Horns with a 4.8 mm, 40-tooth spline of 60 degree form and an M2 centre screw have to be driven by a micro servo's output gear, and this shaft joins the two. Take the top of the gear's journal as datum. The gear offers a hexagonal hole, 3.00 ±0.01 mm across flats and 3.6 mm deep from there. A bearing with a 5.0 mm bore must slip over the shaft in assembly, and the cover's hole round it, up to 0.9 mm, is 5.0 mm too. A button on the cover reaches 1.4 mm up, and the horn must turn above it. The worst load is 170 N mm with a 17 N side pull. Nothing above stops the shaft from being drawn out. 200,000 are made a year.

A 40-tooth spline on 4.8 mm has a module of 0.12, too fine to hob with the tools that cut the gears. The shaft therefore starts as drawn brass rod that already has the spline, and everything else is turned or milled away.

The lower 3.5 mm becomes a hexagon, 3.03 ±0.01 mm across flats. In the gear's hole it is 0.01 to 0.05 mm tight, and that press alone holds it in. A 0.6 mm flange at the rod's full size stops on the journal's end and still passes the 5.0 mm bearing.

Above a 3.9 mm neck the spline runs from 1.6 to 4.0 mm, so the horn clears the button. The M2 thread is 4.5 mm deep and just enters the hexagon. That is the weakest section: 170 N mm on 3.03 mm with a 2 mm hole gives about 38 MPa in shear, and the side pull 31 MPa in bending, which brass carries easily.

The part in FreeCAD (millimetres):

```python
"""Output shaft. z = 0 is its lower end, 3.5 mm below the top of the gear's journal.

The heights in the constants count from the underside of the servo's case, which puts the journal's top at 26.7.
"""

from math import cos, radians, sin, tan
import FreeCAD as App
import Part
from FreeCAD import Vector

LEAD_IN = 0.1  # from each flat of the gear's hexagon in to the end of the shaft's nose
BEARING_Z = 24.7
BEARING_W = 2.0
JOURNAL_TOP = BEARING_Z + BEARING_W
SHAFT_Z, SHANK_D = 23.2, 3.6  # its lower end, and the round that its hexagon is milled from
SEAT_AF, SEAT_PRESS, SEAT_TURN = 3.0, 0.03, 30  # the hexagon that carries the torque; any of its six positions is right
COLLAR_Z, NECK_Z, SPLINE_Z, SPLINE_TOP = 27.3, 27.9, 28.3, 30.7
COLLAR_D, NECK_D, SPLINE_D, SPLINE_CHAMFER = 4.35, 3.9, 4.8, 0.25
SPLINE_TEETH, SPLINE_DEPTH, SPLINE_ANGLE = 40, 0.2, 60  # 4.8 mm micro servo horn spline
HORN_THREAD = 2.0
HORN_MOUTH_D = 2.7
HORN_THREAD_L, HORN_DRILL_D, HORN_DRILL_L, DRILL_POINT = 4.5, 1.6, 5.7, 118


def drill_point(d):
    return d / 2 / tan(radians(DRILL_POINT / 2))


def turned(profile):
    """A half section, as (radius, z) points, revolved about z."""
    points = [Vector(r, 0, z) for r, z in profile]
    face = Part.Face(Part.makePolygon(points + points[:1]))
    return face.revolve(Vector(0, 0, 0), Vector(0, 0, 1), 360)


def prism(points, height):
    """A closed outline of points, extruded up."""
    return Part.Face(Part.makePolygon(points + points[:1])).extrude(Vector(0, 0, height))


def shaft_profile():
    """The output shaft as turned, from its lower end up, as (radius, z)."""
    rod_r, shank_r, collar_r, nose_r = SPLINE_D / 2, SHANK_D / 2, COLLAR_D / 2, SEAT_AF / 2 - LEAD_IN
    return [(r, z - SHAFT_Z) for r, z in [
        (nose_r, SHAFT_Z), (shank_r, SHAFT_Z + shank_r - nose_r), (shank_r, JOURNAL_TOP), (rod_r, JOURNAL_TOP),
        (rod_r, COLLAR_Z), (collar_r, COLLAR_Z), (collar_r, NECK_Z - (COLLAR_D - NECK_D) / 2), (NECK_D / 2, NECK_Z), (NECK_D / 2, SPLINE_Z),
        (rod_r, SPLINE_Z), (rod_r, SPLINE_TOP - SPLINE_CHAMFER), (rod_r - SPLINE_CHAMFER, SPLINE_TOP)]]


top = SPLINE_TOP - SHAFT_Z
drill_end = top - HORN_DRILL_L
shaft = turned([(0, 0), *shaft_profile(), (0, top)])

# the rod's spline
root_r = SPLINE_D / 2 - SPLINE_DEPTH
half = SPLINE_CHAMFER * tan(radians(SPLINE_ANGLE / 2))
groove = prism([Vector(root_r, 0, 0), Vector(root_r + SPLINE_CHAMFER, -half, 0), Vector(root_r + SPLINE_CHAMFER, half, 0)], top)
shaft = shaft.cut([groove.rotated(Vector(0, 0, 0), Vector(0, 0, 1), i * 360 / SPLINE_TEETH) for i in range(SPLINE_TEETH)])

# hexagon for the gear, up to the flange that stops on the journal's end
seat_h = JOURNAL_TOP - SHAFT_Z
corner_r = (SEAT_AF + SEAT_PRESS) / 2 / cos(radians(30))
angles = [radians(SEAT_TURN + 60 * i) for i in range(6)]
hexagon = prism([Vector(corner_r * cos(a), corner_r * sin(a), 0) for a in angles], seat_h)
shaft = shaft.cut(Part.makeCylinder(SPLINE_D / 2, seat_h).cut(hexagon))

# tapped hole for the horn screw
shaft = shaft.cut(turned([
    (0, top), (HORN_MOUTH_D / 2, top), (HORN_THREAD / 2, top - (HORN_MOUTH_D - HORN_THREAD) / 2), (HORN_THREAD / 2, top - HORN_THREAD_L),
    (HORN_DRILL_D / 2, top - HORN_THREAD_L), (HORN_DRILL_D / 2, drill_end), (0, drill_end - drill_point(HORN_DRILL_D))]))

result = shaft
Part.show(result)
```
